A glass code disc, 30 mm in diameter and 1 mm thick with a 10 mm bore, has to turn with a motor shaft at 3,000 rpm and keep 0.5 mm from the sensor on both sides. Measured rearward from the face of the shaft's rear bearing, the disc's front face lies at 7.5 mm, and the 5.99 mm shaft ends at 9.5 mm with an M3 thread in its end for a screw and a 9 mm washer. The bearing's inner ring is 12.5 mm outside. The sensor's body begins 10 mm from the axis. The disc must be turned to match the motor's poles and held there before the final clamping. Production is 1,500 a year.

The disc's tracks are only as true as its seat, so the 6 mm bore, the 9.98 mm spigot and the face behind the disc are turned in one chucking. Aluminium keeps the rotor light.

The hub is 10 mm long, 0.5 mm more than the shaft gives it, so the end screw clamps hub and bearing ring together and fixes the disc's position. An 11 mm boss touches only the inner ring.

The disc is bonded against a 16 mm flange, which stays 2 mm inside the sensor. The flange is 5.5 mm thick to hold a radial M3 set screw. That screw keeps the angle once the disc is aligned, while the end screw is tightened. The spigot is 2.5 mm long, so it stands 1.5 mm past the disc and the washer never touches the glass.

The part in FreeCAD (millimetres):

```python
"""Encoder disc hub. z = 0 is its rear end, under the washer; the boss meets the bearing's inner ring at z = 10."""

import math
import FreeCAD as App
import Part
from FreeCAD import Vector

PLAY = 0.02  # pilots and slip fits, off the shaft
LEAD_IN = 0.4
SHAFT_END_D = 6
DISC_HUB_L, DISC_HUB_D, DISC_FLANGE_D, DISC_FLANGE_T, DISC_SPIGOT_L = 10, 11, 16, 5.5, 2.5
DISC_SCREW_AT = DISC_SPIGOT_L + DISC_FLANGE_T / 2
DISC_BORE = 10


def stepped(start, steps, bore=False, edge=LEAD_IN):
    """The (radius, z) outline of a shaft or bore from (diameter, end) steps, with a chamfer on each open corner."""
    points, sign = [], -1 if bore else 1
    for k, (d, end) in enumerate(steps):
        r, z = d / 2, steps[k - 1][1] if k else start
        before, after = (sign * (r - steps[n][0] / 2) if 0 <= n < len(steps) else math.inf for n in (k - 1, k + 1))
        first, last = min(edge, before), min(edge, after)
        points += [(r - sign * first, z), (r, z + first)] if first > 0 else [(r, z)]
        points += [(r, end - last), (r - sign * last, end)] if last > 0 else [(r, end)]
    return [p for k, p in enumerate(points) if not k or math.dist(p, points[k - 1]) > 1e-6]


def section(outside, inside):
    """Half of a round piece's section, between an outline and a bore."""
    points = [Vector(r, 0, z) for r, z in outside + inside[::-1]]
    return Part.Face(Part.makePolygon(points + points[:1]))


DISC_HUB_OUTSIDE = stepped(0, [(DISC_BORE - PLAY, DISC_SPIGOT_L), (DISC_FLANGE_D, DISC_SPIGOT_L + DISC_FLANGE_T), (DISC_HUB_D, DISC_HUB_L)], edge=0.3)
DISC_HUB_BORE = stepped(0, [(SHAFT_END_D, DISC_HUB_L)], bore=True, edge=0.3)

hub = section(DISC_HUB_OUTSIDE, DISC_HUB_BORE).revolve(Vector(0, 0, 0), Vector(0, 0, 1), 360)
# its set screw keeps the disc at its angle to the poles, before the end screw is tightened
hub = hub.cut(Part.makeCylinder(3 / 2, DISC_FLANGE_D, Vector(0, 0, DISC_SCREW_AT), Vector(0, 1, 0)))

result = hub
Part.show(result)
```
